The whole arm of a mobile robot swings on one pivot pin. All positions are from the arm's mid-plane and are the same on both sides.

- Fixed cheeks with 20 mm reamed bores, from 71.5 to 86.5 mm. Welding may put their outer faces up to 0.5 mm further out.
- Moving ears from 53.5 to 68.5 mm, with plain plastic bushes of 20 mm bore.
- An M6 set screw in each cheek presses on the pin and stops it turning.
- Total load up to 12.5 kN across the pin, shared by the two sides.
- The arm swings through 110°, slowly.
- The pin must not creep out endways, and must come out with hand tools.
- Rain and grit. 30 a year.

Load passes from ear to cheek on each side, 18 mm between their centres. Half of 12.5 kN gives 6,250 × 18 = 112 N m. In a 20 mm solid pin that is 144 MPa of bending, comfortable for quenched and tempered 42CrMo4. Ordinary stainless steel would be softer under the set screws.

The pin is cut from bar that is already heat treated, so it cannot warp later. It is ground to 19.95 mm to run freely in the bushes and slide through the cheeks, then nickel plated against rust.

A circlip at each end keeps it in place and comes off with pliers. The grooves are 19 mm in diameter and sit 174 mm apart, which takes in the cheeks at their widest. They lie outside the cheeks, where the pin carries no bending. The overall length is 181 mm, with chamfered ends to find the bores.

The model, in CadQuery:

```python
"""Shoulder pin."""

import cadquery as cq

SHAFT_CLIP = {8: (7.6, 0.8, 1.5), 12: (11.5, 1, 1.8), 15: (14.3, 1, 2.2), 20: (19, 1.2, 2.6), 25: (23.9, 1.2, 3), 40: (37.5, 1.75, 4.4)}  # DIN 471: groove, thickness, width
GROOVE_PLAY = 0.1
RUN_PLAY = 0.05
LEAD_IN = 0.5
WELD_PLAY = 0.5  # on each side of a welded fork; DIN 988 shims take up what is left of it
RAIL_Y = {"heel": 66, "lower": 58, "middle": 50, "outer": 32}  # to the middle of a rail
RAIL_W = 25
EAR_T = 15
EAR_GAP = 3
PIVOT_D = 20
PIN_END = 3.5
CHEEK_Y = RAIL_Y["heel"] - RAIL_W / 2 + EAR_T + EAR_GAP

d, grip = PIVOT_D, 2 * (CHEEK_Y + EAR_T + WELD_PLAY)  # diameter, and the width between the two circlips
groove, clip, _ = SHAFT_CLIP[d]
near = grip / 2 + GROOVE_PLAY
far, end, ground = near + clip + GROOVE_PLAY, grip / 2 + PIN_END, d - RUN_PLAY

pin = (
    cq.Workplane("XY")
    .circle(ground / 2)
    .extrude(end, both=True)
    .faces("<Z or >Z")
    .edges()
    .chamfer(LEAD_IN)
)

# circlip grooves
for z in (-far, near):
    pin = pin.cut(
        cq.Workplane("XY", origin=(0, 0, z))
        .circle(d)
        .circle(groove / 2)
        .extrude(far - near)
    )

result = pin
```
